Design the piece that closes the rod end of a small air cylinder and steadies its rod. Depths count down from the barrel's top face.
- Rod: 9.96 mm, hard chromed, 20 mm stroke at 50 mm/s; its load is guided elsewhere.
- Barrel seat: 22 mm bore, 21.5 mm deep. An air hole enters it, its upper edge 17.75 mm deep, and must stay open.
- Cover above: a recess 26.3 mm across and 2 mm deep, which can hold the piece down.
- A urethane ring, 11 x 18 mm and 2.5 mm thick, is bonded underneath. The piston stops on it with 126 N.
- Air at 0.4 MPa, at times 0.7 MPa; no leak along rod or seat.
- O-ring cord 1.5 mm.
- 300 a year.

One piece can be both seal carrier and rod bush if its material runs well on chrome, so it is phosphor bronze, turned from bar. Spigot and bore come from one chucking and stay concentric.

The spigot is 21.96 mm across and 17.5 mm long, which stops 0.25 mm short of the air hole. A rim 26 mm across and 2 mm thick lies under the cover. It carries the piston's 126 N, or 220 N at 0.7 MPa.

The outer groove is 1.2 mm deep from the seat, a 20 % squeeze for a ring that stays still. The rod's groove is 1.33 mm deep from the rod, 11 %, so the sliding ring drags less. It lies near the rim, where a tool can reach it. The bore is 10 mm and guides the rod on both sides of the groove.

CAD program (CadQuery, mm):

```python
"""Rod gland. Bronze: it is the rod's bush too.

z = 0 is the spigot's lower end, 17.5 below the barrel's top face; z points up, toward the rim.
"""

import cadquery as cq

ROD = 10
GLAND_H, GLAND_RIM = 17.5, (26, 2)
GLAND_SEAT = 22
GROOVE_W = 2
GROOVE = 1.2
SLIDING_GROOVE = 1.33                               # depth from the rod, for its sliding O-ring, 11 % squeeze


def spin(outside, inside):
    """Revolves (diameter, z) points about z."""
    points = [(d / 2, z) for d, z in outside + inside[::-1]]
    return cq.Workplane("XZ").polyline(points).close().revolve(360, (0, 0, 0), (0, 1, 0))


def groove(d, root, z, width=GROOVE_W):
    return [(d, z), (root, z), (root, z + width), (d, z + width)]


GLAND_SEAL = 3
ROD_SEAL = 13
ROD_D = ROD - 0.04
GLAND_L, GLAND_D = GLAND_H + GLAND_RIM[1], GLAND_SEAT - 0.04
GLAND_SHAPE = [(GLAND_D - 1, 0), (GLAND_D, 0.5), *groove(GLAND_D, GLAND_SEAT - 2 * GROOVE, GLAND_SEAL), (GLAND_D, GLAND_H), (GLAND_RIM[0], GLAND_H),
               (GLAND_RIM[0], GLAND_L - 0.3), (GLAND_RIM[0] - 0.6, GLAND_L)]
GLAND_BORE = [(ROD + 0.8, 0), (ROD, 0.4), *groove(ROD, ROD_D + 2 * SLIDING_GROOVE, ROD_SEAL), (ROD, GLAND_L)]

result = spin(GLAND_SHAPE, GLAND_BORE)
```
